Where a fibre cable enters a steel cabinet, something must close the hole until it is used, then shield the jacket from the sheet's edge and keep dust out. The hole is 22 mm across in a 1.21 mm wall, and powder coat adds 0.07 mm to every surface; the installer opens the piece on site for one cable of 6 to 12 mm, which is anchored elsewhere and doesn't pull on it. It works indoors from -10 to 60 C, and 16,000 are needed a year.

One blind piece for every cable size means that the installer makes the opening. I use EPDM, soft enough to cut and to hug the jacket, and compression mould it with a split ring that forms the groove.

The coated hole is 21.86 mm and the coated wall 1.35. A neck of 22 mm and a groove of 1.2 mm are therefore both slightly tight, and the rubber grips without glue. Outside, a ring of 26.5 mm covers the edge of the hole. Inside, a bead of 25 mm tapers towards its end so that it can be pushed through.

The centre is a membrane 1.4 mm thick. A small hole cut in it closes round the jacket. A thinner web of 0.8 mm runs round its rim, so the whole membrane can be torn out if a thick cable won't pass the cut; the bore of 19.4 mm that this leaves no longer hugs the jacket. The ring's outer edges are rounded 0.8 mm.

The part in CadQuery (millimetres):

```python
"""Grommet. Blind grommet; z = 0 is the outer face of the wall."""

import cadquery as cq

RING_D, RING_BORE, RING_H, RING_R = 26.5, 19.4, 2.2, 0.8
MEMBRANE_D, MEMBRANE, TEAR_WEB = 17.8, 1.4, 0.8
ENTRY_D, BEAD_D, BEAD_H = 22, 25, 2.4   # hole in the wall and the grommet's inner lip
GROOVE = 1.2                            # the coat on the wall and in the hole gives lips and neck their grip

back = -GROOVE - BEAD_H
grommet = (
    cq.Workplane("XZ")
    .moveTo(0, 0)
    .lineTo(RING_BORE / 2, 0)
    .lineTo(RING_BORE / 2, back)
    .lineTo(RING_BORE / 2 + 1, back)
    .lineTo(BEAD_D / 2, -GROOVE - BEAD_H / 3)
    .lineTo(BEAD_D / 2, -GROOVE)
    .lineTo(ENTRY_D / 2, -GROOVE)
    .lineTo(ENTRY_D / 2, 0)
    .lineTo(RING_D / 2, 0)
    .lineTo(RING_D / 2, RING_H - RING_R)
    .tangentArcPoint((-RING_R, RING_R))
    .lineTo(RING_BORE / 2 + RING_R, RING_H)
    .tangentArcPoint((-RING_R, -RING_R))
    .lineTo(RING_BORE / 2, TEAR_WEB)
    .lineTo(MEMBRANE_D / 2, TEAR_WEB)
    .lineTo(MEMBRANE_D / 2, MEMBRANE)
    .lineTo(0, MEMBRANE)
    .close()
    .revolve(360, (0, 0, 0), (0, 1, 0))
)

result = grommet
```
